Two of these bring the halves of a disc mould into line as it shuts, before a taper centres them exactly. Distances run from the fixed plate's inner face toward the moving half.
- Seat in the fixed plate: a hole 25 mm across and 21 mm deep, chamfered 0.4 mm at its mouth, with an 8.5 mm screw hole behind it.
- Guide bush in the moving half: bore 24.98 mm as fitted, from 49 to 82.5 mm with the mould shut. A plate closes the space at 83 mm.
- Play in the bush: at most 0.05 mm. The taper works over the last 5.5 mm of closing and must be free to centre the halves.
- Room up to the bush: 48 mm across.
- Side load: at most 76 kg × 9.81 / 2 = 370 N each, if the mould hangs by one half.
- It slides every 5 s at up to 120 °C, on a film of grease. None may drip toward the discs.
- 80 a year are needed.

A pillar that slides every few seconds needs a hard skin, and one that takes knocks needs a tough core. 16MnCr5 gives both once case-hardened. The pillar is turned, then ground on nose and seat.

The nose is 24.94 mm across, which leaves 0.04 mm of play: close enough to guide, loose enough for the taper to have the last word. It enters the bush by 32 mm, so it guides well before the taper's 5.5 mm begin. A 4 mm cone from 23 mm finds the bore, and three shallow grooves hold grease.

Between plate and bush the body is 40 mm thick, about 6.5 times as stiff in bending as 25 mm. It stops 0.5 mm short of the bush, so the pillar never holds the mould open.

The 25.03 mm seat is pressed in for 20 mm until the body's shoulder meets the plate, and an M8 thread in its end takes a screw from behind. The radius at the shoulder's root is 0.3 mm, which clears the hole's 0.4 mm chamfer: one of 0.5 mm would ride on the chamfer's edge and hold the shoulder about 0.01 mm off the plate. With 370 N at the tip, 81 mm out, the seat sees 370 × 81 / 1,530 = 20 N/mm².

The model, in FreeCAD:

```python
"""Guide pillar. z runs from the nose's tip toward the fixed plate, whose inner face is at z = 81."""

import FreeCAD as App
import Part
from FreeCAD import Vector
from math import radians, sqrt, tan

DIE_T = 81
INTER_T = 29
RING_T = 27
INTER_W = DIE_T
RING_W = INTER_W + INTER_T
PARTING_W = RING_W + RING_T
FIXED_W = PARTING_W + RING_T
PLAY, TIGHT, EDGE, ROOT = 0.03, 0.03, 0.4, 0.5
PILLAR_W = RING_W - 27
PILLAR_SEAT = 20
PILLAR_D = 25
PILLAR_NOSE = PILLAR_D - PLAY - TIGHT

nose = PILLAR_NOSE / 2
nose_end = 32.5
collar = 40 / 2
collar_end = FIXED_W - PILLAR_W
seat = (PILLAR_D + TIGHT) / 2
seat_root = 0.3  # clears the 0.4 chamfer of the plate's hole, so the shoulder meets the plate
top = collar_end + PILLAR_SEAT

# M8 screw hole
thread, pitch, core = 8, 1.25, 6.8
tapped = 16
depth = round(tapped + 2.5 * pitch)
tip = core / 2 * tan(radians(20))


def contour(points):
    """Straight edges through points of radius and z."""
    return Part.makePolygon([Vector(r, 0, z) for r, z in points]).Edges


def arc(*points):
    """An arc through three points of radius and z."""
    return Part.Arc(*[Vector(r, 0, z) for r, z in points]).toShape()


grooves = []
for z in (10, 17, 24):  # grease grooves
    groove, width = (PILLAR_D - 1) / 2, 1.5
    grooves += [(nose, z), (groove, z), (groove, z + width), (nose, z + width)]

# Square edges of body and seat are chamfered and the roots beside the body rounded; grooves and screw hole stay sharp
mid = ROOT * (1 - sqrt(0.5))
seat_mid = seat_root * (1 - sqrt(0.5))
section = contour([(0, 0), ((PILLAR_D - 2) / 2, 0), (nose, 4)] + grooves + [(nose, nose_end - ROOT)])
section.append(arc((nose, nose_end - ROOT), (nose + mid, nose_end - mid), (nose + ROOT, nose_end)))
section += contour([(nose + ROOT, nose_end), (collar - EDGE, nose_end), (collar, nose_end + EDGE),
                    (collar, collar_end - EDGE), (collar - EDGE, collar_end), (seat + seat_root, collar_end)])
section.append(arc((seat + seat_root, collar_end), (seat + seat_mid, collar_end + seat_mid), (seat, collar_end + seat_root)))
section += contour([(seat, collar_end + seat_root), (seat, top - EDGE), (seat - EDGE, top),
                    (thread / 2, top), (thread / 2, top - tapped), (core / 2, top - tapped),
                    (core / 2, top - depth), (0, top - depth - tip), (0, 0)])

profile = Part.Face(Part.Wire(section))
result = profile.revolve(Vector(0, 0, 0), Vector(0, 0, 1), 360)
Part.show(result)
```
